- Job: stiffen the 3.04 mm aluminium web of a cleaning robot's side member where one foot of a carrying bar is screwed to its outside.
- Datum: the centre of the bar's M8 screw, on the web's inner face. The foot is 19 mm across.
- Two more M8 screws, which hold the roller frame, pass the web close by: one 50 mm toward the machine's end and 2 down, the other 20 toward the end and 42 down. The part should tie all three together.
- Load: the whole 80 kg machine lifted by two bars with two feet each. That is 196 N a foot, acting 115 mm outside the web, or 22.5 N m.
- Room: 75 mm toward the machine's end, 27 up, 74 down, and 16 inward under the screw heads.
- Wet, outdoors. 1,200 a year.

The bar's foot tries to bend the web about one screw. A flat plate behind the web spreads that moment to the two roller-frame screws, so nothing needs folding.

I laser-cut it from 5052-H32 sheet, 4.76 thick. Stiffness goes with the cube of thickness, so the plate alone is (4.76 / 3.04)³ = 3.8 times as stiff as the web.

The outline is a six-sided patch, 83 by 74, that follows the three screws. Each 9 mm hole has at least 15 from its centre to the edge, so a 14 mm screw head sits fully on metal. The lower corners are cut away, where there is no screw. All corners are rounded, 12 or 14. The plate ends 65 from the datum toward the machine's end, inside the 75 allowed.

The part in build123d (millimetres):

```python
"""Web doubler. Inside the side member; it ties a foot of the carrying bar to the roller frame's two bolts.

Drawn flat, with x toward the machine's end and y up; the brief's datum, the bar's screw, is at (BAR_X, BAR_Z)."""

import math
from build123d import *

CLEAR = {4: 4.5, 5: 5.5, 6: 6.6, 8: 9, 16: 16.4}
DOUBLER_T = 4.76
HANGER_BOLT = (190, 124)
PEAK_BOLT = (160, 84)
BAR_X = 140
BAR_Z = 126


def outline(*corners, chamfers=False):
    """A face through corners (x, y) or (x, y, size); a size rounds that corner, or chamfers it."""
    points, ends = [Vector(*corner[:2]) for corner in corners], []
    for k, (corner, at) in enumerate(zip(corners, points)):
        size = corner[2] if len(corner) > 2 else 0
        back, on = (points[k - 1] - at).normalized(), (points[(k + 1) % len(points)] - at).normalized()
        half = math.acos(max(-1, min(1, back.dot(on)))) / 2
        cut = size if chamfers or not size else size / math.tan(half)
        crown = at + (back + on).normalized() * (size / math.sin(half) - size) if size and not chamfers else None
        ends.append((at + back * cut, crown, at + on * cut))
    edges = []
    for (start, crown, end), following in zip(ends, ends[1:] + ends[:1]):
        if start != end:
            edges.append(Edge.make_three_point_arc(start, crown, end) if crown else Edge.make_line(start, end))
        if end != following[0]:
            edges.append(Edge.make_line(end, following[0]))
    return Face(Wire(edges))


def panel(plane, t, *corners, mode=Mode.ADD):
    """A flat of sheet that lies on the plane."""
    extrude(plane * outline(*corners), t, dir=plane.z_dir, mode=mode)


def pierce(places, d, depth=7):
    """Plain holes that reach depth to each side of the places."""
    with Locations(*places):
        Cylinder(d / 2, 2 * depth, mode=Mode.SUBTRACT)


with BuildPart() as doubler:
    panel(Plane.XY, DOUBLER_T, (122, 142, 12), (122, 108, 14), (142, 68, 14), (178, 68, 14), (205, 110, 14), (205, 142, 12))
    pierce([Pos(*bolt) for bolt in (HANGER_BOLT, PEAK_BOLT, (BAR_X, BAR_Z))], CLEAR[8])

result = doubler.part
```
